- Closes the outer face of a robotic mower's drive wheel against grass and mud, and gives the wheel its look. It comes off when the wheel nut must be reached.
- Datum: the wheel's inner face, z = 0; z outward along the axle.
- Rim: bore radius 84.0 mm at z = 18.8, 84.2 mm near its end at z = 36. Inward of the web the bore is 85.1 mm.
- Web: z = 15 to 18.8. It may be pierced next to the rim.
- Ten ribs, 2 mm thick, stand on the web next to the rim, up to z = 25, at 0, 36, 72 degrees and so on.
- Axle end and nut: up to z = 36, within a radius of 8 mm.
- Nothing may pass z = 45.
- Knocks from kerbs, sun, hosing; the wheel's inner side is open to a tool.
- 60,000 a year.

Screws would show and would fill with mud, so the cover snaps in. Five fingers, 14 mm wide, hang from its skirt midway between ribs and pass through openings in the web. A 0.6 mm barb on each hooks behind the web. They are pushed free from the wheel's open inner side.

A finger is about 1.6 mm thick and bends over 10.2 mm. Passing the rim strains it by 1.5 x 1.6 x 0.6 / 10.2² = 1.4%, which I accept in ASA for a joint that is seldom opened. ASA also keeps its surface in the sun.

The skirt reaches down to z = 25, where the ribs support it against a knock. The middle rises to z = 40 as a round hub, and its inside clears the axle end by 1.5 mm.

Five spokes, 8 mm wide at the hub and 6.1 mm at the rim, are left standing between panels sunk by 1.6 mm. The face is 3.6 mm thick at the spokes and 2 mm in the panels, and has no openings.

The part in FreeCAD (millimetres):

```python
"""Wheel cover. Closed cover with a round hub and five spokes; five barbed fingers snap through the wheel's web, and are freed from behind it."""

import math
import FreeCAD as App
import Part
from FreeCAD import Vector

WHEEL_R = 100
WHEEL_WIDTH = 35
RING_R = (84, 88)
SPOKES, SPOKE_PHASE, SPOKE_WIDTH, COVER_HUB = 5, -9, 8, 23
WEB_Z = 15
COVER_FOOT = 25
FINGERS, FINGER_PHASE, FINGER_WIDTH, FINGER_TIP, BARB = 5, 18, 14, 11.5, 0.6
Z_AXIS = Vector(0, 0, 1)


def lean(height, degrees):
    return height * math.tan(math.radians(degrees))


def shifted(points, inset):
    """The corners of a convex, counterclockwise polygon, moved in by inset; a corner's radius follows."""
    flat = [Vector(p[0], p[1], 0) for p in points]
    out = []
    for p, a, b, c in zip(points, flat[-1:] + flat, flat, flat[1:] + flat[:1]):
        u, v = (b - a).normalize(), (c - b).normalize()
        q = b + Z_AXIS.cross(u + v) * (inset / (1 + u.dot(v)))
        out.append((q.x, q.y, p[2] - inset) if len(p) > 2 else (q.x, q.y))
    return out


def outline(points, z=0.0):
    """A closed wire through corners (x, y) or (x, y, radius)."""
    flat, corners = [Vector(p[0], p[1], z) for p in points], []
    for p, a, b, c in zip(points, flat[-1:] + flat, flat, flat[1:] + flat[:1]):
        if len(p) < 3:
            corners.append([b])
            continue
        u, v = (a - b).normalize(), (c - b).normalize()
        half = u.getAngle(v) / 2
        reach = p[2] / math.tan(half)
        middle = b + (u + v).normalize() * (p[2] / math.sin(half) - p[2])
        corners.append([b + u * reach, middle, b + v * reach])
    edges = []
    for corner, after in zip(corners, corners[1:] + corners[:1]):
        if len(corner) == 3:
            edges.append(Part.Arc(*corner).toShape())
        edges.append(Part.LineSegment(corner[-1], after[0]).toShape())
    return Part.Wire(edges)


def prism(points, z0, z1, draft):
    """An outline raised from z0 to z1; it narrows by the draft on its way."""
    last = shifted(points, lean(abs(z1 - z0), draft))
    return Part.makeLoft([outline(points, z0), outline(last, z1)], True, True)


def spun(points):
    """A body of revolution from its half section (radius, z) or (radius, z, corner radius)."""
    section = Part.Face(outline(points)).rotated(Vector(), Vector(1, 0, 0), 90)
    return section.revolve(Vector(), Z_AXIS, 360)


LEDGE_Z = WEB_Z - 0.2


def finger_rooms():
    """The wedges in which the cover's fingers hang."""
    x0, x1, y = RING_R[0] - 20, RING_R[0] + 20, FINGER_WIDTH / 2
    room = prism([(x0, -y), (x1, -y), (x1, y), (x0, y)], COVER_FOOT, FINGER_TIP, 3)
    return [room.rotated(Vector(), Z_AXIS, FINGER_PHASE + 360 * k / FINGERS) for k in range(FINGERS)]


r, barb, face = RING_R[0] - 0.2, RING_R[0] + BARB, WHEEL_WIDTH + 0.8
half = math.radians(180 / SPOKES)
edge = lambda x: x * math.tan(half) - SPOKE_WIDTH / 2 / math.cos(half)
panel = [(COVER_HUB + 6, -edge(COVER_HUB + 6), 2), (r + 10, -edge(r + 10) - 2), (r + 10, edge(r + 10) + 2), (COVER_HUB + 6, edge(COVER_HUB + 6), 2)]

cover = spun([(0, face + 4.2), (COVER_HUB - 1, face + 4.2, 3), (COVER_HUB + 2, face, 1), (r - 0.9, face), (r - 0.3, face - 0.6), (r + 0.05, LEDGE_Z), (barb, LEDGE_Z), (barb, LEDGE_Z - 0.6), (r - 0.3, FINGER_TIP), (r - 1.3, FINGER_TIP),
              (r - 1.9, face - 3.6), (COVER_HUB + 1, face - 3.6), (COVER_HUB - 2.5, face + 1.7), (0, face + 1.7)])

below = Part.makeCylinder(WHEEL_R, COVER_FOOT - FINGER_TIP, Vector(0, 0, FINGER_TIP))
cover = cover.cut(below.cut(finger_rooms()))

# the cone's seam is turned away from the pocket
rim = Part.makeCone(r - 3 - lean(1.6, 30), r - 3, 1.6, Vector(0, 0, face - 1.6)).rotated(Vector(), Z_AXIS, 180)
pocket = prism(panel, face, face - 1.6, 30).common(rim)
cover = cover.cut([pocket.rotated(Vector(), Z_AXIS, SPOKE_PHASE + 180 / SPOKES + 360 * k / SPOKES) for k in range(SPOKES)])

result = cover
Part.show(result)
```
